Tubes wait in one row at the edge of a robot's table until the gripper fetches them. This part holds the row's pegs.

- It lies flat on an aluminium table with two M5 threads, 301 mm apart on a line 21 mm inside the table's edge. Other screws in the table are flush.
- At least 8 tubes, 31 mm across.
- Each peg is located by a pin 6.8 mm across and 2 mm long. A 3.5 × 16 mm tapping screw holds it from the far side; the screw's head is 6.7 mm across and 2.9 mm high.
- The fingers close across the row, within 8° of square to it, and are 14 mm wide.
- The rail must come off easily, since it covers two of the screws that hold the table to its cart.
- 600 a year, wiped clean.

Since the fingers come from both sides of the row, the tubes can stand close. Seven pitches of 43 mm span the two table threads, with each screw midway between two pegs. That leaves 12 mm between tubes and gives nine places on a strip 390 mm long.

The strip is 30 mm wide and ends 6 mm inside the table's edge.

It lies flat on the table, so the peg screws' heads must vanish into it. Each place has a 7 mm counterbore from below, 3.2 mm deep for a 2.9 mm head, and a 2 mm pocket from above for the peg's pin. At 12 mm thick, 6.8 mm of plate remains between them for the screw to clamp.

Two countersunk M5 screws hold the rail, so it lifts off with its pegs on. It is acetal plate: the outline is laser-cut, and the holes are milled from both sides.

The part in FreeCAD (millimetres):

```python
"""Peg rail. It lies on the table at z = 0, with the row along Y.

X and Y run from the robot's first axis; the table's edge beside the row is at x = 143.
"""

import FreeCAD as App
import Part
from FreeCAD import Vector

CLEAR = {2: 2.4, 2.5: 2.9, 3: 3.4, 4: 4.5, 5: 5.5, 6: 6.6, 8: 9}
PEG_SUNK = 3.2
PEG_PIN = 7
PEG_PIN_LENGTH = 2
PEG_HOLE = 3.8
RAIL_X = 122
RAIL_WIDTH = 30
RAIL_THICK = 12
RAIL_FIRST = -555
RAIL_PITCH = 43
RAIL_PEGS = 9


def drill(shape, points, d, top, depth):
    return shape.cut([Part.makeCylinder(d / 2, depth, Vector(x, y, top - depth)) for x, y in points])


def stepped_hole(shape, points, top, *steps):
    for d, depth in steps:
        shape = drill(shape, points, d, top, depth)
    return shape


def countersink(shape, points, d, top, depth):
    shape = drill(shape, points, CLEAR[d], top, depth)
    height = 0.62 * d
    return shape.cut([Part.makeCone(d / 2, 1.12 * d, height, Vector(x, y, top - height)) for x, y in points])


def slab(left, right, front, back, thick):
    box = Part.makeBox(right - left, back - front, thick, Vector(left, front, 0))
    corners = [e for e in box.Edges if e.BoundBox.ZLength > thick / 2]
    return box.makeFillet(6, corners)


RAIL_POINTS = [(RAIL_X, RAIL_FIRST + k * RAIL_PITCH) for k in range(RAIL_PEGS)]
RAIL = (RAIL_X - RAIL_WIDTH / 2, RAIL_X + RAIL_WIDTH / 2, RAIL_FIRST - 23, RAIL_POINTS[-1][1] + 23)
RAIL_SCREWS = [(RAIL_X, RAIL_FIRST + k * RAIL_PITCH) for k in (0.5, RAIL_PEGS - 1.5)]

part = slab(*RAIL, RAIL_THICK)
part = stepped_hole(part, RAIL_POINTS, RAIL_THICK, (PEG_PIN, PEG_PIN_LENGTH), (PEG_HOLE, RAIL_THICK))
part = drill(part, RAIL_POINTS, PEG_PIN, PEG_SUNK, PEG_SUNK)
part = countersink(part, RAIL_SCREWS, 5, RAIL_THICK, RAIL_THICK)

result = part
Part.show(result)
```
